Please design the floor and arms of a small racing quadcopter. Datum: centre of the motor pattern, nose toward -y.

- Motors at (±65.5, ±54.2), each pulling up 4.5 N: M2 screws on 12 to 16 mm circles, shaft end 6 mm. Their wires run inward along the arms.
- 5 mm standoffs on top at (±11, -68) and (±11, 26.5), held by M3 screws from below with 5.7 mm heads.
- M3 stack screws on a 30.5 mm square about the datum.
- A power board on top, 36 mm wide, from y = -46 to 39.5. From y = 21 it tapers to 17 mm wide. Support all of it.
- A camera plate's tab, 10.9 mm wide, enters 2.8 mm deep from above at the nose. It fills y = -63.08 to -59.87, and its front tip must press on your piece by 0.05 mm. Above the tab the camera plate is 27 mm wide, and its shoulders stand on your piece at y = -59.9.

Keep within 175 x 155 mm and about 45 g. We need 3,000 a year, and low price outranks stiffness. It lands in wet grass.

Thrust bends each arm, and price leads, so this is one piece of 3 mm phenolic laminate, drilled and routed from sheet. Carbon would be stiffer but much dearer.

The rear arms follow the diagonals, with a 17 mm waist. At their roots the moment is 4.5 × 63.5 = 286 N·mm. Even with a stack hole taken out of the arm's width, that gives about 11 MPa. The front arms start further forward and sweep 18 degrees, which shortens them to about 50 mm.

Each motor pad is 26 mm across, with a 6.5 mm shaft relief and four radial slots 2.2 mm wide. These sit at 45 degrees to the arm, so the wires pass between two screws.

The nose narrows to 27.4 mm, with a 3.2 mm radius lobe round each standoff to back the screw head. The tab slot is 11 x 3.3 mm, centred at y = -61.38, so its front wall gives the 0.05 mm press. Its corners are drilled, because a round cutter can't leave them square. The floor under the board is closed except for screw holes.

The part in build123d (millimetres):

```python
"""Bottom plate. Floor and arms. The floor is closed under the power board"""

from math import radians, sin, sqrt, tan
from build123d import *

DIAGONAL = 170
MOTOR_X = 65.5
MOTOR_Y = sqrt((DIAGONAL / 2) ** 2 - MOTOR_X**2)
PAD_R = 13
SHAFT_RELIEF_D = 6.5
MOTOR_CIRCLES = (12, 16)  # M2 pitch circles of 1306 to 1806 motors
M2_CLEAR = 2.2
SLOT_TO_ARM = 45  # the motor's wires leave along the arm, between two screws
M3_CLEAR = 3.2
LEAD_IN = 0.3
POST_X, FRONT_POST_Y, REAR_POST_Y = 11, -68, 26.5
BOTTOM_T = 3
BODY_HALF, NOSE_HALF = 18, 13.7
NOSE_Y, NOSE_EDGE_HALF, NOSE_EDGE_R = -71.3, 10.5, 2.5
NOSE_LOBE_R, NOSE_NICK_R, NOSE_BLEND_R = 3.2, 1.5, 6
TAIL_START_Y, TAIL_Y, TAIL_HALF, TAIL_R = 21, 39.5, 8.5, 3  # plate and board share the tail
FRONT_ARM_SWEEP = 18
LEADING_ROOT_Y, LEADING_SWEEP, LEADING_ROOT_R, LEADING_NECK_R = -48.2, 11.5, 3, 30
TRAILING_ROOT_Y, TRAILING_SWEEP, TRAILING_ROOT_R, TRAILING_NECK_R = -26, 22, 5, 25
REAR_ARM_SWEEP = Vector(1, 0).get_angle(Vector(MOTOR_X, MOTOR_Y))
WAIST_HALF, WAIST_TO_MOTOR = 8.5, 41
FLANK_ROOT_R, TAIL_ROOT_R = 10, 3
STACK = 30.5  # standard flight controller pattern, for M3 nylon screws
CAMERA_T, CAMERA_LEAN = 1.5, 35  # shoulders and slots follow the sheet's thickness, which is measured for each lot
CAMERA_FOOT_Y = -61.7  # where the front face meets the floor of the bay
NIP = 0.05  # interference at each shoulder and at each tab's tip
TAB_SLOT = (11, 3.3)
LOWER_TAB_L = 3.4
RELIEF_D = 1.5
LEAN = radians(CAMERA_LEAN)
SHOULDER_LIFT = CAMERA_T * sin(LEAN) - NIP  # the lower shoulder stands on its rear edge
SHOULDER_Y = CAMERA_FOOT_Y + SHOULDER_LIFT * tan(LEAN)
LOWER_TIP_Y = SHOULDER_Y - LOWER_TAB_L * sin(LEAN)  # bears on its slot's front wall
LOWER_SLOT_Y = LOWER_TIP_Y + NIP + TAB_SLOT[1] / 2
FRONT_POSTS = [(side * POST_X, FRONT_POST_Y) for side in (-1, 1)]
REAR_POSTS = [(side * POST_X, REAR_POST_Y) for side in (-1, 1)]
POSTS = FRONT_POSTS + REAR_POSTS
MOTOR_SEATS = [(side * MOTOR_X, y, side * (sweep + SLOT_TO_ARM)) for y, sweep in ((-MOTOR_Y, -FRONT_ARM_SWEEP), (MOTOR_Y, REAR_ARM_SWEEP)) for side in (-1, 1)]


def corner(sketch, x, y):
    """The corner of a sketch that lies nearest to x, y."""
    return sketch.vertices().sort_by_distance((x, y, 0))[0]


def rear_arm():
    """A rear arm along +x, from the frame's centre: two arcs that run tangent into the motor pad."""
    reach = DIAGONAL / 2
    radius = (WAIST_TO_MOTOR**2 + WAIST_HALF**2 - PAD_R**2) / (2 * (PAD_R - WAIST_HALF))
    centre = Vector(reach - WAIST_TO_MOTOR, WAIST_HALF + radius)
    touch = Vector(reach, 0) + (centre - Vector(reach, 0)).normalized() * PAD_R
    root = centre.Y - sqrt(radius**2 - centre.X**2)
    with BuildSketch() as arm:
        with BuildLine():
            ThreePointArc((0, root), (centre.X, WAIST_HALF), touch)
            ThreePointArc(touch, (reach + PAD_R, 0), (touch.X, -touch.Y))
            ThreePointArc((touch.X, -touch.Y), (centre.X, -WAIST_HALF), (0, -root))
            Line((0, -root), (0, root))
        make_face()
    return arm.sketch


def bottom_outline():
    leading_end = LEADING_ROOT_Y - (MOTOR_X - NOSE_HALF) * tan(radians(LEADING_SWEEP))
    trailing_end = TRAILING_ROOT_Y - (MOTOR_X - BODY_HALF) * tan(radians(TRAILING_SWEEP))
    arm = rear_arm()
    with BuildSketch() as outline:
        # Right half: body and front arm
        Polygon((0, NOSE_Y), (NOSE_EDGE_HALF, NOSE_Y), (NOSE_EDGE_HALF, FRONT_POST_Y), (NOSE_HALF, FRONT_POST_Y), (NOSE_HALF, LEADING_ROOT_Y),
                (MOTOR_X, leading_end), (MOTOR_X, trailing_end), (BODY_HALF, TRAILING_ROOT_Y), (BODY_HALF, TAIL_START_Y), (TAIL_HALF, TAIL_Y), (0, TAIL_Y), align=None)
        fillet(corner(outline, NOSE_EDGE_HALF, NOSE_Y), NOSE_EDGE_R)
        with Locations((POST_X, FRONT_POST_Y)):
            Circle(NOSE_LOBE_R)
        with Locations((MOTOR_X, -MOTOR_Y)):
            Circle(PAD_R)
        add(arm, rotation=REAR_ARM_SWEEP)
        split(bisect_by=Plane.YZ)
        for x, y, radius in (
            (POST_X - NOSE_LOBE_R / 2, NOSE_Y, NOSE_NICK_R),
            (NOSE_HALF, FRONT_POST_Y + NOSE_LOBE_R, NOSE_BLEND_R),
            (NOSE_HALF, LEADING_ROOT_Y, LEADING_ROOT_R),
            (MOTOR_X - PAD_R, leading_end, LEADING_NECK_R),
            (MOTOR_X - PAD_R, trailing_end, TRAILING_NECK_R),
            (BODY_HALF, TRAILING_ROOT_Y, TRAILING_ROOT_R),
            (BODY_HALF, 0, FLANK_ROOT_R),
            (BODY_HALF, TAIL_START_Y, TAIL_ROOT_R),
            (TAIL_HALF, TAIL_Y, TAIL_R),
        ):
            fillet(corner(outline, x, y), radius)
        mirror(about=Plane.YZ)
    return outline.sketch


def motor_seat():
    """Shaft relief and four screw slots."""
    inner, outer = (d / 2 for d in MOTOR_CIRCLES)
    with BuildSketch() as seat:
        Circle(SHAFT_RELIEF_D / 2)
        with PolarLocations((inner + outer) / 2, 4):
            SlotCenterToCenter(outer - inner, M2_CLEAR)
    return seat.sketch


def tab_slot():
    """A slot for a tab of the camera plate, with drilled corners."""
    with BuildSketch() as slot:
        Rectangle(*TAB_SLOT)
        with GridLocations(*TAB_SLOT, 2, 2):
            Circle(RELIEF_D / 2)
    return slot.sketch


seat, slot = motor_seat(), tab_slot()
with BuildPart() as plate:
    extrude(bottom_outline(), BOTTOM_T, dir=(0, 0, 1))
    with BuildSketch():
        with Locations(*[Location((x, y), turn) for x, y, turn in MOTOR_SEATS]):
            add(seat)
        with Locations((0, LOWER_SLOT_Y)):
            add(slot)
        with GridLocations(STACK, STACK, 2, 2):
            Circle(M3_CLEAR / 2)
    extrude(amount=BOTTOM_T, mode=Mode.SUBTRACT)
    with Locations(*[Location((x, y, 0), (180, 0, 0)) for x, y in POSTS]):
        CounterSinkHole(M3_CLEAR / 2, M3_CLEAR / 2 + LEAD_IN, counter_sink_angle=90)

result = plate.part
```
